A vacuum positioning platform must carry its type, serial number and ratings where a technician can read them beside the cable exit. This part is the blank for that marking.

- It lies on the flat top of an aluminium base plate, which has four M3 threads, 8 mm deep, on a rectangle of 52 by 42 mm. The 52 mm side runs along the plate's edge.
- The rectangle's centre is 43 mm in from that edge and midway between two cable clamps that stand 136 mm apart. The base plate's central opening begins 75 mm further in.
- The screws have button heads of 5.7 mm diameter.
- High vacuum, 0 to 75 °C; no load.
- 20 a year.

The plate only has to lie flat, take marking and give off no gas. Bare aluminium 5052-H32 sheet does that, and 1 mm is stiff enough between screws 52 mm apart. At 20 a year it is laser-cut, holes included, with no tooling.

The outline is 60 by 50 mm, which puts each hole 4 mm from both edges. The 5.7 mm screw heads then stay 1.15 mm inside the outline, and 2.3 mm of metal remains round each 3.4 mm hole. Between the heads a field about 46 mm wide is free for text. The plate takes less than half of the 136 mm between the clamps. The corners have a 2 mm radius, so they do not catch gloves or cable sleeves.

The model, in build123d:

```python
"""Type plate."""

from build123d import *

CLEAR = {2: 2.3, 2.5: 2.9, 3: 3.4, 4: 4.5, 5: 5.5, 8: 9}  # clearance holes
TYPE_PLATE = (60, 50, 1)
TYPE_HOLES = (52, 42)
TYPE_SCREW = 3
BOX_CORNER = 2


def type_plate_outline():
    with BuildSketch() as outline:
        RectangleRounded(*TYPE_PLATE[:2], BOX_CORNER)
        with GridLocations(*TYPE_HOLES, 2, 2):
            Circle(CLEAR[TYPE_SCREW] / 2, mode=Mode.SUBTRACT)
    return outline.sketch


with BuildPart() as plate:
    extrude(type_plate_outline(), TYPE_PLATE[2])

result = plate.part
```
